Design the top closure of a furnace's lifting column. It also carries the drive that swings the furnace's upper chamber. Datum: the column's axis, with the lifting shaft 250 mm away toward -y.

- Column: mild steel box section 200 x 200 x 8, outer corners of radius 16, open at the top.
- Swing drive: stands on three round spacers of 18 mm at (-60, -40), (-60, 70) and (72, 70). Their M8 screws reach 8 mm below the spacers' seat.
- Lift: as the shaft rises through the drive, friction lifts the drive there with up to (2 x 90 N m / 29 mm + 1.3 kN of belt pull) x 0.15 = 1.1 kN.
- Hose guide: an upright 6 mm steel plate stands on top, from x = 20 to 84 at y = 90 to 96.
- Erection: before the drive is fitted, the bare column of about 150 kg hangs from one M16 eye bolt, within 30 mm of the axis.
- Indoors, painted; 20 a year.

One flat plate can close the tube, seat the drive and take the eye bolt. I laser cut it from 12 mm S235, weld it to the column, and drill and tap it afterwards.

Its outline is the column's own, 200 mm square with 16 mm corners, so the edges are flush all round and the hose guide has a seat near the rear edge.

The three M8 threads go right through. The screws use 8 mm of them, one diameter, and end 4 mm above the underside. The shaft's friction lifts the drive 320 mm in front of the rear pair. The front screw, 110 mm in front of that pair, holds 1.1 kN x 320 / 110 = 3.2 kN. On half of its thread's cylinder, π x 7 x 8 / 2 = 88 mm², that is 36 MPa.

The M16 thread is at (-20, 20), 28 mm from the axis, and uses the full 12 mm. The column's 1.5 kN on half of the thread's cylinder, π x 14 x 12 / 2 = 264 mm², gives 6 MPa.

CAD program (CadQuery, mm):

```python
"""Column cap."""

import cadquery as cq

COLUMN_W = 200
COLUMN_WALL = 8
COLUMN_CAP_T = 12
SWING_SPACERS = [(-60, -40), (-60, 70), (72, 70)]

result = (
    cq.Workplane("XY")
    .box(COLUMN_W, COLUMN_W, COLUMN_CAP_T, centered=(True, True, False))
    .edges("|Z")
    .fillet(2 * COLUMN_WALL)
)
result = result.cut(
    cq.Workplane("XY").pushPoints(SWING_SPACERS).circle(8 / 2).extrude(COLUMN_CAP_T)
)
result = result.cut(
    cq.Workplane("XY").center(-20, 20).circle(16 / 2).extrude(COLUMN_CAP_T)  # for an eye bolt
)
```
